- Connects a rubber air bag, lying in the oil of a hydraulic tool, to a hollow vent screw in the case's wall.
- Datum: the tool's axis, with x = 0 at the screw and x counted forward; y sideways, z up.
- Bag: its neck has a 24 mm bore, a 1.2 mm wall and 6 mm of length. It starts at x = 5.5, centred on y = 19, z = 14, and a 4 mm wide crimp ring closes it.
- Screw: M6, from above at y = 19, set in thread sealant. Its tip ends at z = 22. Tightened to 1.2 N m, it pulls with about 1.2 / (0.2 x 0.006) = 1 kN.
- Seat in the case: a groove of 5.5 mm radius parallel to the axis, centred on y = 19, z = 29.5, 12 mm long.
- Room besides the seat: between radius 9 and 38 mm, and to 7.5 mm behind the screw, but only 4.3 mm inside radius 17 mm.
- Air: 37 cm³ per stroke, about 10 cm³/s. No oil may enter.
- Yearly need: 3,000.

The air has to turn a corner, from a bag that lies along the axis to a screw that stands across it. One elbow of 6061-T6 does this. Its barb is turned from bar; held on that barb, the lug is milled.

The barb is 24.08 mm in diameter for 4 mm, just the width of the crimp ring. A lip of 24.6 mm follows and keeps neck and ring from sliding off; it tapers at 20° so the neck goes on.

The lug is 11 mm wide and long. Its round top fits the groove in the case, so it can't turn while the screw is tightened, and the 1 kN presses it squarely home.

The M6 thread runs from z = 19 to 33.5. The screw fills 11.5 mm of it, nearly two diameters, which suits aluminium. Oil can creep past the lug's top to this thread, so the screw needs its sealant to keep the oil out of the airway.

A 4 mm airway meets the thread's core hole. At 10 cm³/s the air moves at 0.8 m/s, so the elbow hardly throttles it.

The part in build123d (millimetres):

```python
"""Bladder nipple. Barbed elbow that the breather screw draws into its seat in the case. Origin on the tool's axis at the screw; x counts rearward here, against the brief, so the barb lies at negative x"""

from math import dist, radians, tan
from build123d import *

PUMP_D = 76
PAD_Y = 19
LUG_W, NIPPLE_Z, BARB_D, BARB_L, AIRWAY_D, NIPPLE_THREAD_Z, NIPPLE_SINK_Z = 11, 14, 24, 6, 4, 19, 33.5
LUG_SEAT_Z = 29.5
X = Vector(1, 0, 0)
Z = Vector(0, 0, 1)
PITCH = {4: 0.7, 5: 0.8, 6: 1, 8: 1.25, 10: 1}
CLEARANCE = {4: 4.5, 5: 5.5, 6: 6.6, 8: 9}


def outline(points, plane=Plane.XY):
    """A closed sketch through (u, v) or (u, v, corner radius)."""
    with BuildSketch(plane) as sketch:
        Polygon(*[p[:2] for p in points], align=None)
        for p in points:
            if len(p) > 2:
                fillet(min(sketch.vertices(), key=lambda v: dist((v.X, v.Y), p[:2])), p[2])
    return sketch.sketch


def turn(profile, mode=Mode.ADD):
    """Revolves (radius, z) about Z."""
    revolve(outline(profile, Plane.XZ), Axis.Z, mode=mode)


def round_feature(profile, at, way, mode):
    """Revolves (radius, height) about the way, at one place or at each of a list of places."""
    with BuildPart(mode=Mode.PRIVATE) as feature:
        turn(profile)
    add([Plane(place, z_dir=way) * feature.part for place in (at if isinstance(at, list) else [at])], mode=mode)


def boss(at, way, d, length, draft=0.0, mode=Mode.ADD):
    """A round boss, or with Mode.SUBTRACT a flat-bottomed pocket; it narrows along way by the draft."""
    round_feature([(0, 0), (d / 2, 0), (d / 2 - length * tan(radians(draft)), length), (0, length)], at, way, mode)


def pocket(at, way, d, depth, draft=0.0):
    boss(at, way, d, depth, draft, Mode.SUBTRACT)


def drill(at, way, d, depth, angle=140):
    """A drilled hole with its point."""
    round_feature([(0, 0), (d / 2, 0), (d / 2, depth), (0, depth + d / 2 / tan(radians(angle / 2)))], at, way, Mode.SUBTRACT)


def nipple_lug():
    """The section of the lug, whose top lies in its seat in the case."""
    with BuildSketch() as lug:
        with Locations((PAD_Y, (NIPPLE_Z + LUG_SEAT_Z) / 2)):
            SlotCenterToCenter(LUG_SEAT_Z - NIPPLE_Z, LUG_W, rotation=90)
    return lug.sketch


barb, tip = -LUG_W / 2, -LUG_W / 2 - BARB_L
with BuildPart() as nipple:
    extrude(Plane.YZ * nipple_lug(), LUG_W / 2, both=True)
    boss((barb, PAD_Y, NIPPLE_Z), -X, BARB_D + 0.08, BARB_L - 2)
    boss((tip + 2, PAD_Y, NIPPLE_Z), -X, BARB_D + 0.6, 2, 20)
    drill((tip, PAD_Y, NIPPLE_Z), X, AIRWAY_D, -tip)
    drill((0, PAD_Y, PUMP_D / 2), -Z, 6 - PITCH[6], PUMP_D / 2 - NIPPLE_Z + 1)
    pocket((0, PAD_Y, NIPPLE_THREAD_Z), Z, 6, PUMP_D / 2)
    pocket((0, PAD_Y, NIPPLE_SINK_Z), Z, CLEARANCE[6], PUMP_D / 2)

result = nipple.part
```
